The avionics and air sensors in a drone's nose should lift out together on one carrier. Measured forward from the bulkhead behind it, the carrier rests on two side rails with M3 nuts at 12 mm (about 74 to each side) and 130 mm (about 49 to each side), inside a shell whose clear width shrinks from about 164 mm at the bulkhead to 86 mm at 163. On top go 0.2 kg of taped-on units, and underneath a sensor board centred at 64 mm hangs on four M3 screws, 108 mm apart along the pod and 52 across, and a laser rangefinder is taped on at 140 mm; two sensor leads must cross from below to above, the whole 0.3 kg sees 3 g, and 40 carriers are needed a year.

At 3 g the equipment presses with only 0.3 x 3 x 9.81 = 9 N, so a flat sheet is enough. I use 3 mm birch plywood, laser-cut and sealed. It is light, does not conduct under the boards, and takes foam tape.

The outline follows the shell's curve at a small, even gap and stops 0.5 mm short of the bulkhead, so the loaded tray lifts straight up without scraping. This makes it about 162 mm long and uses nearly the full width for equipment.

Four 3.4 mm holes meet the rails' nuts, and four more carry the sensor board. Two 10 mm holes, 103 mm forward and 48 mm to each side, pass the leads beside the sensor board, not through the space that the units need. No edge is bent and nothing is machined afterwards: the laser cuts every feature.

The part in FreeCAD (millimetres):

```python
"""Nose tray. Lifts out with the avionics and the air sensors. x runs aft, with the bulkhead's front face at -642; the underside lies on z = 0."""

import math
import FreeCAD as App
import Part
from FreeCAD import Vector

GLUE = 0.15  # bond line
POD = [(-857, 0, 244, 244, 244), (-850, 13, 228, 251, 244), (-830, 31, 204, 262, 244), (-790, 52, 184, 283, 244),
       (-730, 71, 171, 310, 244), (-640, 84, 164, 346, 244), (-530, 89, 161, 375, 244), (-400, 91, 160, 388, 244),
       (-250, 91, 160, 389, 244), (-100, 88, 160, 390, 244), (30, 80, 161, 395, 244), (130, 70, 162, 390, 248),
       (200, 59, 171, 381, 262), (260, 50, 209, 368, 279), (322, 42, 249, 352, 291)]
NOSE_X = POD[0][0]
EGG = (0.25, 0.12)  # how the section narrows toward its ridge
POD_WALL = 1.5
FRAME_T = 6
PLY = 3
NOSE_FRAME_X = -642
TRAY_Z = 236
TRAY_X = -805
RAIL_W = 12
TRAY_SCREW_X = (-772, -654)
SENSOR_X = -706
SENSOR_HOLES = [(x, y) for x in (-54, 54) for y in (26, -26)]
TRAY_HOLE = (-745, 48, 10)
SIDES = (1, -1)


def eyes(places, d):
    return [Part.makeCylinder(d / 2, PLY + 2, Vector(x, y, -1)) for x, y in places]


def through(rows, x):
    """The row at x, on curves that pass through the given rows and never overshoot them."""
    rates = [[(v - u) / (b[0] - a[0]) for u, v in zip(a, b)] for a, b in zip(rows, rows[1:])]
    slopes = [rates[0], *([2 * p * q / (p + q) if p * q > 0 else 0 for p, q in zip(a, b)] for a, b in zip(rates, rates[1:])), rates[-1]]
    k = min(max(sum(r[0] <= x for r in rows) - 1, 0), len(rows) - 2)
    h = rows[k + 1][0] - rows[k][0]
    t = (x - rows[k][0]) / h
    return [(1 + 2 * t) * (1 - t) ** 2 * a + t * (1 - t) ** 2 * h * p + t * t * (3 - 2 * t) * b + t * t * (t - 1) * h * q
            for a, b, p, q in zip(rows[k], rows[k + 1], slopes[k], slopes[k + 1])]


def pod_row(x):
    return through([(math.sqrt(r[0] - NOSE_X), *r[1:]) for r in POD], math.sqrt(max(x - NOSE_X, 0)))[1:]


def pod_skin(x, turn):
    """A point of the pod's outside; turn is 0 on the widest line and a quarter turn on the ridge."""
    half, belly, top, widest = pod_row(x)
    s = math.sin(turn)
    return Vector(x, half * math.cos(turn) * (1 - EGG[0] * s ** 3 - EGG[1] * s * s), widest + s * ((top - belly) / 2 + ((top + belly) / 2 - widest) * s))


def pod_point(x, turn, inset):
    """The point at x that lies inset under the skin."""
    at = x
    for _ in range(8 if inset else 1):
        inward = (pod_skin(at + 0.02, turn) - pod_skin(at - 0.02, turn)).cross(pod_skin(at, turn + 0.01) - pod_skin(at, turn - 0.01))
        inward.normalize()
        point = pod_skin(at, turn) + inward * inset
        at += x - point.x
    return Vector(x, point.y, point.z)


def pod_half(x, z, inset=0):
    """The pod's half width at x and z."""
    low, high = -math.pi / 2, math.pi / 2
    for _ in range(16):
        point = pod_point(x, (low + high) / 2, inset)
        low, high = ((low + high) / 2, high) if point.z < z else (low, (low + high) / 2)
    return point.y


def rail(x0, x1, zs, less=0, count=8):
    """Points along the hull's inside, where a level sheet between the heights zs meets it."""
    return [Vector(x, min(pod_half(x, z, POD_WALL + GLUE + 0.05) for z in zs) - less, 0) for x in (x0 + (x1 - x0) * k / count for k in range(count + 1))]


def spline(points):
    curve = Part.BSplineCurve()
    curve.interpolate(points)
    return curve.toShape()


def strip(a, b):
    return Part.Face(Part.Wire([spline(a), Part.makeLine(a[-1], b[-1]), spline(b[::-1]), Part.makeLine(b[0], a[0])]))


def floor_outline(x0, x1, z, thick, less=0):
    edge = rail(x0, x1, (z, z + thick), less)
    return strip([Vector(p.x, -p.y, 0) for p in edge], edge)


RAIL_SCREWS = [(x, round(pod_half(x, TRAY_Z - FRAME_T, POD_WALL) - RAIL_W / 2 - 0.4, 1)) for x in TRAY_SCREW_X]
TRAY_SCREWS = [(x, s * y) for s in SIDES for x, y in RAIL_SCREWS]

tray = floor_outline(TRAY_X, NOSE_FRAME_X - 0.5, TRAY_Z, PLY, 0.5).extrude(Vector(0, 0, PLY))
tray = tray.cut(eyes(TRAY_SCREWS, 3.4)
                + eyes([(SENSOR_X + x, y) for x, y in SENSOR_HOLES], 3.4)
                + eyes([(TRAY_HOLE[0], s * TRAY_HOLE[1]) for s in SIDES], TRAY_HOLE[2]))

result = tray
Part.show(result)
```
